Upper shell of a camera pod on a robot's hand. Datum: the hand's axis; x toward the pod; heights from the seam with the lower shell.

- Seam outline: an oval 56.5 × 76 mm, from x = 46.5 to 103.
- Inside, a metal deck reaches height 2. A rubber band round it seals against a mouth 1.3 mm inside the outline.
- A metal neck, 24 mm wide and 34 mm high, enters from the hand. Its rubber collar needs a window 32 mm wide at the seam and 29 mm at height 35.2.
- One M3 × 8 screw with a 0.5 mm washer goes down into the neck's top at x = 56.
- Two M12 push buttons with 14 mm rims and nuts go in the side at −y, at x = 73, heights 12 and 30.
- A wrist housing sweeps over the pod at height 56.
- Touched by hands all day; IP54. 1000 a year.

This is a thin, rounded cover that people hold, so it is moulded in PC-ABS, which is tough and takes paint. The general wall is 2 mm.

The shell rises to height 49 and leaves 7 mm under the wrist housing. That clears the housing but can trap a finger as the hand turns: a finger needs 25 mm (ISO 13854), so 18 mm are missing. The shell can't go down to height 31, as the neck alone reaches 34. A limit on the joint's force is no sure guard: the rounded top slides in under the round housing like a wedge, and squeezes a finger more than twice as hard as the joint pushes. So before the arm runs beside people, its controller must be set to hold the last joint, which can turn 270° each way, within 110° each way of where the pod points straight away from that housing. The gap to it then stays above 25 mm. The model below holds only the shell and doesn't set this limit. The shell's sides lean in toward the top, which gives draft and rounds the parts that hands meet.

The buttons need flat seats on a curved side. A sunken panel, 34 × 16 mm with round ends, gives them one outside. A flat land inside takes the nuts and leaves a little over 2 mm of wall. The panel faces sideways, across the mould's opening, so it needs a slide.

The single screw passes a boss that stands on the neck, with 3 mm of plastic under its washer. That leaves 4.5 mm of thread in the metal. The mouth has a rebate for deck and band. The window narrows upward, so the shell wedges onto the collar as it goes down.

The model, in CadQuery:

```python
"""Pod top. Here z = 0 is the face where the hand meets the wrist, 41 mm above the seam."""

import math
import cadquery as cq

END_SCREWS = 36.7
POD_X = 75
POD_SEAM = -41
POD_WALL = 2
POD_UPPER = [(POD_SEAM, 46.5, 103, 38), (-37, 46.6, 102.85, 37.9), (-33, 46.7, 102.65, 37.8), (-28, 46.9, 102.3, 37.65), (-22, 47.2, 101.65, 37.45), (-16, 47.65, 100.6, 37.15),
             (-11, 48.3, 99.2, 36.8), (-7, 49.2, 97.5, 36.3), (-3, 50.7, 95, 35.5), (1, 53.4, 91.4, 34), (5, 58.5, 85.5, 30.2), (8, 66, 78, 23)]  # z, from x, to x, half width
POD_BUTTONS, POD_PANEL, LAND_DRAFT = (-11, -29), 35.2, 0.6
NECK_TOP = -7
POD_TOP_SCREW = 56
POD_DECK = -44
DECK_T = 5
POD_LIP = 1.3
COLLAR_HALVES, COLLAR_OVER, COLLAR_END = (15.7, 16, 14.5), 1.2, 52.5  # the gasket round the neck: half widths below, at the seam and above


def pod_outline(row, inset=0.0):
    """A full oval: flat flanks and well rounded corners."""
    z, x0, x1, half = row

    def full(v):
        return math.copysign(abs(v) ** 0.55, v)

    angles = [math.radians(187.5 + 15 * n) for n in range(24)]
    points = [cq.Vector((x0 + x1) / 2 + ((x1 - x0) / 2 - inset) * full(math.cos(a)), (half - inset) * full(math.sin(a)), z) for a in angles]
    return cq.Wire.assembleEdges([cq.Edge.makeSpline(points, periodic=True, parameters=list(range(25)))])


def pod_body(rows, inset=0.0):
    """Half of the pod from its seam to its end; with an inset, the room in it, open at the seam."""
    heights = [POD_SEAM - bool(inset)] + [r[0] - inset * (n / (len(rows) - 1)) ** 2 for n, r in enumerate(rows) if n]
    outlines = [pod_outline((z, *row[1:]), inset) for z, row in zip(heights, rows)]
    return cq.Workplane(obj=cq.Solid.makeLoft(outlines))


def pod_rebate(floor):
    """The room for the deck in a shell's mouth."""
    sections = ((POD_SEAM - 1.5, POD_LIP - 0.08), (floor, POD_LIP))
    return cq.Workplane(obj=cq.Solid.makeLoft([pod_outline((z, *POD_UPPER[0][1:]), inset) for z, inset in sections]))


def pod_top_room():
    # flat land for the buttons' nuts, drawn from its wide upper end down
    height = 50
    spread = 2 * height * math.tan(math.radians(LAND_DRAFT))
    top = cq.Plane(origin=(POD_X - 2, -POD_PANEL - 3, POD_DECK + DECK_T + 0.5 + height), xDir=(1, 0, 0), normal=(0, 0, -1))
    land = cq.Workplane(top).rect(20 + spread, 10 + spread).extrude(height, taper=LAND_DRAFT)
    # the screw's boss, run into the wall
    boss = (
        cq.Workplane("XY", origin=(POD_TOP_SCREW - 4, 0, NECK_TOP))
        .slot2D(8 + 10, 10)
        .extrude(15, taper=-1.5)
    )
    return pod_body(POD_UPPER, POD_WALL).union(pod_rebate(POD_DECK + DECK_T + 0.2)).cut(land).cut(boss)


def pod_panel():
    """The sunken panel of the two buttons, with their holes."""
    holes = (
        cq.Workplane("XZ", origin=(0, -(POD_PANEL - 2.6), 0))
        .pushPoints([(POD_X - 2, z) for z in POD_BUTTONS])
        .circle(6.1)
        .extrude(3)
    )
    return (
        cq.Workplane("XZ", origin=(POD_X - 2, -POD_PANEL, sum(POD_BUTTONS) / 2))
        .slot2D(POD_BUTTONS[0] - POD_BUTTONS[1] + 16, 16, 90)
        .extrude(40, taper=-2)
        .union(holes)
    )


def pod_top_screw_room():
    return (
        cq.Workplane("XZ", origin=(POD_TOP_SCREW, 0, NECK_TOP))
        .polyline([(0, 0), (1.7, 0), (1.7, 3), (3.1, 3), (3.5, 18), (0, 18)])
        .close()
        .revolve(360, (0, 0), (0, 1))
    )


def neck_window(end=COLLAR_END + 0.2):
    """The opening that the two shells leave round the neck. It tapers away from their seam, so that each shell wedges onto the gasket's collar."""
    heights = POD_DECK - COLLAR_OVER, POD_SEAM, NECK_TOP + COLLAR_OVER
    side = list(zip(COLLAR_HALVES, heights))
    return (
        cq.Workplane("YZ", origin=(END_SCREWS, 0, 0))
        .polyline(side + [(-y, z) for y, z in side[::-1]])
        .close()
        .extrude(end - END_SCREWS)
        .edges("|X")
        .edges(">Z")
        .fillet(2)
    )


result = (
    pod_body(POD_UPPER)
    .cut(pod_top_room())
    .cut(pod_panel())
    .cut(pod_top_screw_room())
    .cut(neck_window())
)
```
